Each end of a servo motor's 12 coils is soldered to a small terminal, which makes 240,000 a year. The terminal is moulded 1.25 mm deep into a plastic rim about 1.4 mm wide at its narrowest; taking the rim's surface as datum, the 0.22 mm coil wire is attached within the first 0.5 mm, and a circuit board with a 0.8 mm plated hole lies from 0.5 to 1.5 mm. It carries 1 A crest continuously and 2.5 A at peak, must not pull out or twist while the wire is attached, and must end within 2.4 mm of the rim, where the covering resin stops.

A plain round wire could turn or draw out of the moulding. Flattening its buried end cures both, with no extra material. The wire is 0.5 mm brass C260, which flattens cold without cracking, and is then tinned for soldering.

The flat is 0.98 mm wide, 0.2 mm thick and 0.4 mm long, nearly the same section as the round wire. It runs out into the round over 0.6 mm, so that plastic closes over its shoulders. Laid along the rim, it takes up only 0.2 mm of the rim's width.

The pin is 3.2 mm long. That leaves 1.95 mm above the rim: 0.5 mm for the coil wire, 1 mm through the board and 0.45 mm for the solder fillet, all below the resin's surface. A 0.05 mm chamfer helps 24 pins find their holes together.

The part in CadQuery (millimetres):

```python
"""Terminal pin. One end is flattened to a spade, which anchors it in the moulding against pull and twist.

z = 0 is the buried end; the rim's surface lies at z = 1.25."""

import cadquery as cq

PIN_D = 0.5
PIN_L = 3.2
SPADE_W, SPADE_T, SPADE_L, SPADE_RUN_OUT = 0.98, 0.2, 0.4, 0.6

spade = cq.Workplane("XY").slot2D(SPADE_W, SPADE_T, 90).extrude(SPADE_L)

wire = (
    cq.Workplane("XY", origin=(0, 0, SPADE_L + SPADE_RUN_OUT))
    .circle(PIN_D / 2)
    .extrude(PIN_L - SPADE_L - SPADE_RUN_OUT)
)

# the run-out, from the spade's section to the round wire
flat = (SPADE_W - SPADE_T) / 2
run_out = (
    cq.Workplane("XY", origin=(0, 0, SPADE_L))
    .moveTo(SPADE_T / 2, -flat)
    .lineTo(SPADE_T / 2, flat)
    .threePointArc((0, SPADE_W / 2), (-SPADE_T / 2, flat))
    .lineTo(-SPADE_T / 2, -flat)
    .threePointArc((0, -SPADE_W / 2), (SPADE_T / 2, -flat))
    .close()
    .workplane(offset=SPADE_RUN_OUT, origin=(0, 0, SPADE_L))
    .circle(PIN_D / 2)
    .loft()
)

pin = run_out.union(spade).union(wire)
pin = pin.faces(">Z").edges().chamfer(PIN_D / 10)

result = pin
```
